One rod steers both front wheels of a toy car. Datum: the rod's middle with the wheels straight; x across the car, y to the rear, z up.
- Wheel pins: 2.2 mm, acetal, at x = ±76.5, y = 0, from z = -1.2 to 1.8. At full lock they move 3.25 mm along x and 0.57 mm forward.
- Driving pin: 1.6 mm, acetal, at the datum, from z = -0.9 to 1.8. It moves the same 3.25 mm and up to 1.2 mm to the rear. It enters from above.
- Centring spring: 3.4 mm across, 12 mm long, lying along x at y = -4.2, z = 0. Fixed seats at both its ends leave a gap 1.7 mm high, centred on z = 0, for the rod to pass.
- Fixed stops at x = ±11.75, within 2 mm of the x axis, must end the travel. They are 3 mm long. Guides 1.2 mm long begin at x = ±34 and ±58. The rod passes stops and guides in slots along the x axis, 1.8 mm wide, open at the top and with their floor at z = -1.75.
- Force: 0.65 N. No grease.
- 100,000 a year.

The rod slides on ABS and against several pins without grease, so it is moulded in acetal. The pins are acetal too, which rubs poorly on itself when dry, but the driving pin's 0.65 N on 1.6 x 1.4 mm is only 0.3 MPa, over strokes of about a millimetre.

Its middle is a flat plate, 17 x 10 mm and 1.4 mm thick, which passes the 1.7 mm gap at the spring's seats. A window 12 mm long fits the spring exactly. Whichever way the rod moves, one end of the window squeezes the spring against a fixed seat, so one spring centres both ways. The plate's ends are 8.5 mm from the middle and meet the stops after 3.25 mm. A fork 1.8 mm wide, open to the rear, takes the driving pin and its 1.2 mm of sideways movement.

The outer bars are 1.5 mm wide and 3.2 mm high, which leaves 0.15 mm on each side and below in the slots of the stops and guides. These slots keep the rod on its line, since all its pins are free to move along y. Each bar is 68 mm long from plate to wheel pin and, even if held at its ends alone, would buckle only at about 5 N. They end in slots 2.4 mm wide, 0.77 mm longer than they are wide, so the pins can swing through their arc.

The part in CadQuery (millimetres):

```python
"""Tie rod. About the middle of its bar."""

import math
import cadquery as cq

AXLE_Y = 62.5
KINGPIN_X = 76.5
STEER, STEER_ARM = 20, 9.5
ROD_Y = STEER_ARM - AXLE_Y
ROD_H = 3.2
ROD_T = 1.5
CRANK_D = 1.6
STEER_PIN_D = 2.2
PLATE_L, PLATE_T = 17, 1.4  # the rod's middle
SPRING_D = 3.4
SPRING_L = 12
SPRING_Y = -57.2

swing = STEER_ARM * (1 - math.cos(math.radians(STEER)))
window = SPRING_Y - ROD_Y

ends = cq.Workplane("XY").pushPoints([(KINGPIN_X, -swing / 2), (-KINGPIN_X, -swing / 2)])
eyes = ends.slot2D(swing + 0.2 + STEER_PIN_D + 2.2, STEER_PIN_D + 2.2, 90).extrude(ROD_H / 2, both=True)
pin_slots = ends.slot2D(swing + 0.2 + STEER_PIN_D + 0.2, STEER_PIN_D + 0.2, 90).extrude(ROD_H, both=True)
rod = (
    cq.Workplane("XY")
    .box(2 * KINGPIN_X, ROD_T, ROD_H)
    .cut(cq.Workplane("XY").box(PLATE_L - 2, 2 * ROD_T, 2 * ROD_H))
    .union(eyes)
    .cut(pin_slots)
)

plate_w = 2.8 - window + SPRING_D / 2 + 1.3
plate = (
    cq.Workplane("XY")
    .box(PLATE_L, plate_w, PLATE_T)
    .edges("|Z")
    .fillet(0.6)
    .translate((0, 2.8 - plate_w / 2, 0))
    .cut(cq.Workplane("XY").box(SPRING_L, SPRING_D + 0.3, 2 * PLATE_T).translate((0, window, 0)))
)
# a fork for the driving pin
fork = (
    cq.Workplane("XY")
    .center(0, 2)
    .slot2D(4.2 + CRANK_D + 0.2, CRANK_D + 0.2, 90)
    .extrude(PLATE_T, both=True)
)

result = rod.union(plate.cut(fork))
```
